- Keeps a steel bearing block from sliding on its bed in a pump's iron housing, and keeps the bronze shell in that block from creeping round.
- Heights are from the bed, on the dowel's own axis, which runs through the middle of block and shell.
- Housing: 33 mm of iron under the bed; its hole is made to suit.
- Block: 17 mm thick above the bed, 25 mm wide; its hole is also made to suit. Block and dowel go in as one unit.
- Shell: 2 mm thick, on top of the block, with a 10.4 mm hole. A hardened journal rocks on its inner face and must never touch the dowel.
- Side load at the bed: 19 kN from the tilted pistons plus 9 kN of friction, so 28 kN, reversing in part as the journal rocks.
- Surrounded by mineral oil.
- Two in each pump, so 4,000 a year.

One stepped pin does both jobs, so block and shell share the same centre. It is turned from 42CrMo4 and ground on the large diameter.

That diameter is 16 mm. The 28 kN make 28 kN / 201 mm² = 139 MPa in shear at the bed. It reaches 12 mm into the housing and 12 mm into the block. Without the 1 mm lead at each end, 11 mm bear on each side, and the mean pressure is 28 kN / (16 × 11 mm²) = 159 MPa, which ductile iron carries. In the 25 mm wide block, 4.5 mm of steel remain on each side of it.

Above that the pin steps down to a 10 mm peg, which enters the shell's hole with 0.4 mm of play. It rises 18.5 mm above the bed, so it stands 1.5 mm into the 2 mm shell and stays 0.5 mm below the journal. The peg's end is left square, because a chamfer would take away part of that 1.5 mm.

The part in FreeCAD (millimetres):

```python
"""Saddle dowel."""

import FreeCAD as App
import Part
from FreeCAD import Vector

PLAY = 0.04  # running fit of the journal, added to the shell's bore
BED_X = 24
PIVOT_X = 93
JOURNAL_R = 50
SHELL_T = 2
DOWEL_D, DOWEL_GRIP, PEG_D, PEG_H = 16, 12, 10, 1.5  # the saddle's dowel takes the side force, and its peg keys the shell
SEAT_R = JOURNAL_R + PLAY / 2 + SHELL_T
SADDLE_DOWEL = [(DOWEL_D / 2 - 0.5, -DOWEL_GRIP), (DOWEL_D / 2, 1 - DOWEL_GRIP), (DOWEL_D / 2, DOWEL_GRIP - 1), (DOWEL_D / 2 - 0.5, DOWEL_GRIP),
                (PEG_D / 2, DOWEL_GRIP), (PEG_D / 2, PIVOT_X - BED_X - SEAT_R + PEG_H)]


def turned(outline):
    """Solid of revolution about z under an outline."""
    points = [(0, outline[0][1]), *outline, (0, outline[-1][1]), (0, outline[0][1])]
    profile = Part.Face(Part.makePolygon([Vector(r, 0, z) for r, z in points]))
    return profile.revolve(Vector(0, 0, 0), Vector(0, 0, 1), 360)


result = turned(SADDLE_DOWEL)
Part.show(result)
```
